We need 100 seats a year for the slew reducer of a palletizing robot, to join it to a welded steel pedestal. The reducer has a 347 mm flange, 22 mm thick, with sixteen M12 x 40 screws on a 322 mm circle, the first at 11.25°, and a 279.96 mm spigot below it. The pedestal's top plate has a 286 mm hole and a 16 mm hole under each screw. Tilt of 2.4 kN m and torque of 2.1 kN m pass through. A stop post begins 181 mm from the axis. A zero gauge needs a 4 mm hole, 6 mm deep, in the outer edge at 90° on the same scale, 7 mm below the reducer's face.

The seat must be flat and true after the pedestal has been welded, so the part is a plain ring that is welded on first and machined in place. It is laser-cut from S235, like the plate that it joins, but from 25 mm stock and with a 274 mm bore, so that face and bore have metal left to machine.

The outside matches the reducer's 347 mm flange, which leaves 7.5 mm to the stop post. The bore is finished to 280.15 mm, 0.19 mm over the spigot, with a 0.5 mm lead-in chamfer.

Thickness follows from the screws: 40 mm less the 22 mm flange leaves 18 mm of thread, one and a half diameters. A 20 mm ring holds all of it, and the tap runs out into the holes below. Tilt loads the worst screw with about 4 x 2,400 / (16 x 0.322) = 1.9 kN, which is little for M12.

The gauge hole goes into the outer edge, clear of the machined face.

The part in CadQuery (millimetres):

```python
"""Seat ring: its underside lies on z = 0, and the reducer's face on z = 20."""

import cadquery as cq

EDGE = 0.5  # lead-in chamfer
GAUGE_D, GAUGE_DEEP, GAUGE_AT = 4, 6, 7  # a two-pin gauge enters a hole on each side of a joint only at its zero
SLEW_UNIT_OD = 347
SLEW_UNIT_PCD, SLEW_UNIT_COUNT, SLEW_UNIT_SCREW = 322, 16, 12
SLEW_UNIT_PILOT = 280
MILLED_PLAY = 0.15  # of the milled bore over the spigot's nominal 280; the spigot itself is 0.04 smaller
SEAT_BORE = SLEW_UNIT_PILOT + MILLED_PLAY
SEAT_T = 20


def gauge_hole(d, z):
    """In the far side of a round piece of that diameter."""
    return cq.Workplane("XZ", origin=(0, d / 2, z)).circle(GAUGE_D / 2).extrude(GAUGE_DEEP)


seat = (
    cq.Workplane("XY")
    .circle(SLEW_UNIT_OD / 2)
    .circle(SEAT_BORE / 2)
    .extrude(SEAT_T)
    .faces(">Z")
    .edges(cq.selectors.RadiusNthSelector(0))
    .chamfer(EDGE)
    .faces(">Z")
    .workplane(origin=(0, 0, SEAT_T))
    .polarArray(SLEW_UNIT_PCD / 2, 180 / SLEW_UNIT_COUNT, 360, SLEW_UNIT_COUNT)
    .hole(SLEW_UNIT_SCREW)
    .cut(gauge_hole(SLEW_UNIT_OD, SEAT_T - GAUGE_AT))
)

result = seat
```
